Closing the lower end of an outdoor fibre closure (-40 to +60 °C, 100 kPa inside at test), this part carries all its contents; 20,000 are needed a year. From the axis and the dome's seat at z=0, a 117×5 O-ring lies on the seat, the dome's 109 mm bore fits over a spigot, and a clamp takes a 135 mm rim, 3 mm thick with a 15° back; 6 to 15 mm cables, each pulling down 1,000 N, enter 38.5 mm out at 0, 180, 240 and 300°, and a loop's two legs at y=34. M5 screws hold a tray carrier at (0, 0, 31), which two keys at x=±15, 11.9 mm wide along y and 3 mm deep, stop from turning, and a wall bracket at z=-26.5, (±41, -23) and (±23, 13.5); an anchor plate lies at z=-16 on 3.5 mm tapping screws at (±24.2, -14) and (0, 14), and on an earth stud at (-34, 24) with 8 mm shoulder, 8×1.5 O-ring and 13 mm hexagon.

Five cable entries, a seal and many screw points in one watertight piece call for injection moulding; impact-grade PP stays tough at -40 °C.

- **Entries:** tubes moulded shut, with 2.8 mm walls and 1° of draft. Sawn off at the step 4 mm above the tip, a round one opens to 17.3 mm, enough for a 15 mm cable.
- **Pull:** two gussets, 2.4 mm thick and 15 mm high, tie each round tube to the cup's wall above a 4.3 mm floor.
- **Seal:** a rib of 118.6 mm diameter stretches the ring by 1.4%, so it stays put while the dome is off. The collar, 108.2 mm at its foot, leaves the dome 0.4 mm all round.
- **Tray post:** H-shaped and cored from below, to avoid a thick lump.
- **Screws:** every insert and tapping hole is blind, so none can leak. Only the stud goes through, and its 10.3 mm bore squeezes the small O-ring by 23%. Pressure inside pushes the ring down on the hexagon, partly into the bore's flared mouth; there it keeps 15%, still enough for a seal that doesn't move.

CAD program (FreeCAD, mm):

```python
"""Base. Origin on the axis, level with the ports' tips; z points up, and the dome's seat is at z = 84.5."""

import FreeCAD as App
import Part
from FreeCAD import Vector
from math import cos, radians, sin, tan

DRAFT = 0.6
SLOPE = tan(radians(DRAFT))


def polar(r, angle):
    return r * cos(radians(angle)), r * sin(radians(angle))


FLANGE_R, FLANGE_Z = 67.5, 84.5
BASE_RIM = 3
WEDGE, WEDGE_R = tan(radians(15)), 60.5  # slope of the flanges' backs and of the hoop's groove, steep enough to let go
SEAL_SEAT = 59.3
CUP_Z, FLOOR_Z, COLLAR_Z = 62.5, 66.8, 92
CUP_R, COLLAR_R, BORE_R = 53.5, 54, 50
PORT_D, PORT_WALL, PORT_DRAFT, TIP_H, TIP_STEP = 25, 2.7, 1, 4, 2.2
PORT_ANGLES = (180, 240, 300, 0)
PORTS = [polar(38.5, a) for a in PORT_ANGLES]
GUSSET_T, GUSSET_H, GUSSET_R = 2.4, 15, 33  # lead a cable's pull from its port into the cup's wall
OVAL_L, OVAL_W, OVAL_Y = 55, 29, 34  # for a looped cable
POST_Z, POST_W, POST_D, POST_CORE, FIN = 115.5, 36, 16, 13, 1.9
PAD_Z, PAD_D, PILOT_D = 68.5, 8, 2.7  # the earth plate lies on the ports' rims and on blind bosses for 3.5 tapping screws
INSERT_D, INSERT_L, BOSS_D = 6.4, 8, 12  # M5 heat-set inserts, 7.1 over the knurl that melts in; INSERT_D is their hole's
MOUNT_BOSSES = [(-41, -23), (41, -23), (-23, 13.5), (23, 13.5)]
ANCHOR_T = 2.28
ANCHOR_R = 25
FOOT_W = 10
HEEL_R = 2 * ANCHOR_T
REAR_ANCHOR_X, REAR_ANCHOR_Y = (OVAL_L - OVAL_W) / 2, 23  # two for the oval port
ANCHOR_SPOTS = [(polar(ANCHOR_R, a), a) for a in PORT_ANGLES] + [((s * REAR_ANCHOR_X, REAR_ANCHOR_Y), 90) for s in (1, -1)]
STUD_AT = (-34, 24)
STUD_Z, STUD_AF, STUD_COLLAR, STUD_BOSS = 64, 13, 4, 20  # a hexagon in a pocket takes the installer's torque
SHOULDER_D, SHOULDER_L = 8, PAD_Z - STUD_Z  # the nut clamps the earth plate on this shoulder, and spares the plastic
STUD_GLAND = 2.2
STUD_GLAND_D = 10.3
STUD_LEAD, STUD_LEAD_ANGLE = 1.1, 20  # the gland's mouth leads the ring in, ISO 3601-2
EARTH_SCREWS = [polar(28, 210), polar(28, 330), (0, 14)]
MOUNT_Z = 58
UP, DOWN = Vector(0, 0, 1), Vector(0, 0, -1)


def bar(length, foot, top, height):
    """A bar along x on z = 0, foot wide at the bottom and top wide at the top."""
    outline = [(-foot / 2, 0), (foot / 2, 0), (top / 2, height), (-top / 2, height), (-foot / 2, 0)]
    face = Part.Face(Part.makePolygon([Vector(-length / 2, y, z) for y, z in outline]))
    return face.extrude(Vector(length, 0, 0))


def pillar(foot_r, top_r, height, angle=360):
    if foot_r == top_r:
        return Part.makeCylinder(foot_r, height, Vector(0, 0, 0), UP, angle)
    return Part.makeCone(foot_r, top_r, height, Vector(0, 0, 0), UP, angle)


def rounded_block(x, y, foot_r, top_r, height):
    """A rectangle of x by y with a round margin, foot_r wide at the bottom and top_r wide at the top."""
    along = bar(x, y + 2 * foot_r, y + 2 * top_r, height)
    across = bar(y, x + 2 * foot_r, x + 2 * top_r, height).rotated(Vector(0, 0, 0), UP, 90)
    corners = [
        pillar(foot_r, top_r, height, 90).rotated(Vector(0, 0, 0), UP, a).translated(Vector(sx * x / 2, sy * y / 2, 0))
        for sx, sy, a in ((1, 1, 0), (-1, 1, 90), (-1, -1, 180), (1, -1, 270))
    ]
    return along.multiFuse([across] + corners).removeSplitter()


def port_bodies(top, height, grow=0, taper=0):
    """The ports' outlines, widened by grow, from z = top down; taper narrows them towards the bottom."""
    narrowing = height * tan(radians(taper))
    r, oval_r = PORT_D / 2 + grow, OVAL_W / 2 + grow
    bodies = [pillar(r - narrowing, r, height).translated(Vector(x, y, top - height)) for x, y in PORTS]
    ends = [
        pillar(oval_r - narrowing, oval_r, height, 180)
        .rotated(Vector(0, 0, 0), UP, -90 * s)
        .translated(Vector(s * (OVAL_L - OVAL_W) / 2, 0, 0))
        for s in (1, -1)
    ]
    oval = bar(OVAL_L - OVAL_W, 2 * (oval_r - narrowing), 2 * oval_r, height).multiFuse(ends).removeSplitter()
    return bodies + [oval.translated(Vector(0, OVAL_Y, top - height))]


rim, neck, seat, post_h = FLANGE_Z - BASE_RIM, FLANGE_Z - 0.5, SEAL_SEAT, POST_Z - FLOOR_Z
back, grow = rim - (FLANGE_R - WEDGE_R) * WEDGE, post_h * SLOPE

wall = [
    (0, CUP_Z), (CUP_R - 0.3, CUP_Z), (CUP_R, back), (WEDGE_R, back), (FLANGE_R, rim), (FLANGE_R, FLANGE_Z),
    (seat, FLANGE_Z), (seat - 0.05, FLANGE_Z + 3), (seat - 2, FLANGE_Z + 3), (seat - 2.1, neck),  # rib inside the seal
    (COLLAR_R + 0.1, neck), (COLLAR_R, COLLAR_Z - 3), (BORE_R + 1.7, COLLAR_Z), (BORE_R + 0.5, COLLAR_Z),
    (BORE_R, FLOOR_Z), (0, FLOOR_Z), (0, CUP_Z),
]
base = Part.Face(Part.makePolygon([Vector(x, 0, z) for x, z in wall])).revolve(Vector(0, 0, 0), UP, 360)
for (x, z), r in (((CUP_R - 0.3, CUP_Z), 1.5), ((BORE_R, FLOOR_Z), 1), ((CUP_R, back), 1.5), ((COLLAR_R + 0.1, neck), 0.8)):
    corner = [
        e for e in base.Edges
        if isinstance(e.Curve, Part.Circle) and abs(e.Curve.Radius - x) < 0.01 and abs(e.Curve.Center.z - z) < 0.01
    ]
    base = base.makeFillet(r, corner)

# ports, moulded shut, with a step that guides the saw
base = base.multiFuse(port_bodies(CUP_Z, CUP_Z - TIP_H, taper=PORT_DRAFT))
tips = [
    tip.makeFillet(0.8, [e for e in tip.Edges if e.CenterOfMass.z < 0.01])
    for tip in port_bodies(TIP_H, TIP_H, -TIP_STEP, taper=2)
]
base = base.multiFuse(tips)
# their roots are bevelled
base = base.multiFuse(port_bodies(CUP_Z + 0.5, 1.7, 1.5, taper=45))

# a gusset on either side of each round port
gusset = bar(BORE_R - GUSSET_R + 3, GUSSET_T, GUSSET_T - 2 * GUSSET_H * SLOPE, GUSSET_H)
gusset_cone = Part.makeCone(GUSSET_R, BORE_R - 3, GUSSET_H, Vector(0, 0, FLOOR_Z), UP)
gussets = [
    gusset.translated(Vector((GUSSET_R - 3 + BORE_R) / 2, s * (PORT_D - GUSSET_T) / 2, FLOOR_Z)).cut(gusset_cone)
    for s in (1, -1)
]
for a in PORT_ANGLES:
    base = base.multiFuse([g.rotated(Vector(0, 0, 0), UP, a) for g in gussets])

# H-shaped post
post = bar(2 * POST_W, POST_D + 2 * grow, POST_D, post_h).common(
    bar(2 * POST_W, POST_W + 2 * grow, POST_W, post_h).rotated(Vector(0, 0, 0), UP, 90)
)
notch = rounded_block(POST_W, POST_D - 2 * FIN - 2 * grow, 0, grow, post_h)
for s in (1, -1):
    post = post.cut(notch.translated(Vector(s * (POST_W + POST_CORE + 2 * grow) / 2, 0, 0)))
base = base.fuse(post.removeSplitter().translated(Vector(0, 0, FLOOR_Z)))

for z, way, high in ((CUP_Z, UP, PAD_Z - CUP_Z), (CUP_Z + 0.5, DOWN, CUP_Z + 0.5 - MOUNT_Z)):
    for spots, d in ((EARTH_SCREWS, PAD_D), (MOUNT_BOSSES, BOSS_D)):
        for x, y in spots:
            base = base.fuse(Part.makeCone(d / 2, d / 2 - 0.1, high, Vector(x, y, z), way))

# the ports' rims and these pads support the anchor plate where the cable anchors stand on it
base = base.multiFuse(port_bodies(PAD_Z, PAD_Z - FLOOR_Z))
pad = Part.makeBox(GUSSET_T, FOOT_W, PAD_Z - FLOOR_Z, Vector(-HEEL_R - GUSSET_T / 2, -FOOT_W / 2, 0))
for at, a in ANCHOR_SPOTS:
    base = base.fuse(pad.rotated(Vector(0, 0, 0), UP, a).translated(Vector(*at, FLOOR_Z)))
base = base.fuse(Part.makeCylinder(STUD_AF / 2, PAD_Z - FLOOR_Z, Vector(*STUD_AT, FLOOR_Z)))

# the stud's seat: the O-ring's gland, and a hexagon against turning
stud_seat = Vector(*STUD_AT, STUD_Z)
stud_foot = Vector(*STUD_AT, STUD_Z - STUD_COLLAR)
gland_mouth = Part.makeCone(
    STUD_GLAND_D / 2 + STUD_LEAD * tan(radians(STUD_LEAD_ANGLE)), STUD_GLAND_D / 2, STUD_LEAD, stud_seat, UP,
)
hexagon_r = (STUD_AF + 0.2) / 2 / cos(radians(30))
hexagon = Part.Face(Part.makePolygon([Vector(*polar(hexagon_r, 60 * i), 0) for i in range(7)]))
base = base.fuse(Part.makeCylinder(STUD_BOSS / 2, STUD_COLLAR, stud_foot))
base = base.cut(Part.makeCylinder(STUD_GLAND_D / 2, STUD_GLAND, stud_seat))
base = base.cut(gland_mouth)
base = base.cut(Part.makeCylinder(SHOULDER_D / 2 + 0.1, SHOULDER_L, stud_seat))
base = base.cut(hexagon.extrude(Vector(0, 0, STUD_COLLAR)).translated(stud_foot))

for bore in port_bodies(PAD_Z, PAD_Z - PORT_WALL, -PORT_WALL, taper=PORT_DRAFT):
    base = base.cut(bore)

# the post is cored from outside
core_h = POST_Z - CUP_Z - INSERT_L - 4
core = rounded_block(POST_CORE - 8, POST_D - 8, 2, 2 - core_h * SLOPE, core_h)
base = base.cut(core.translated(Vector(0, 0, CUP_Z)))

for x, y in EARTH_SCREWS:
    base = base.cut(Part.makeCylinder(PILOT_D / 2, 8, Vector(x, y, PAD_Z - 8)))
for at, way in [((0, 0, POST_Z), DOWN)] + [((x, y, MOUNT_Z), UP) for x, y in MOUNT_BOSSES]:
    base = base.cut(Part.makeCone(INSERT_D / 2 + 0.03, INSERT_D / 2 - 0.055, INSERT_L + 1, Vector(*at), way))

result = base.removeSplitter()
Part.show(result)
```
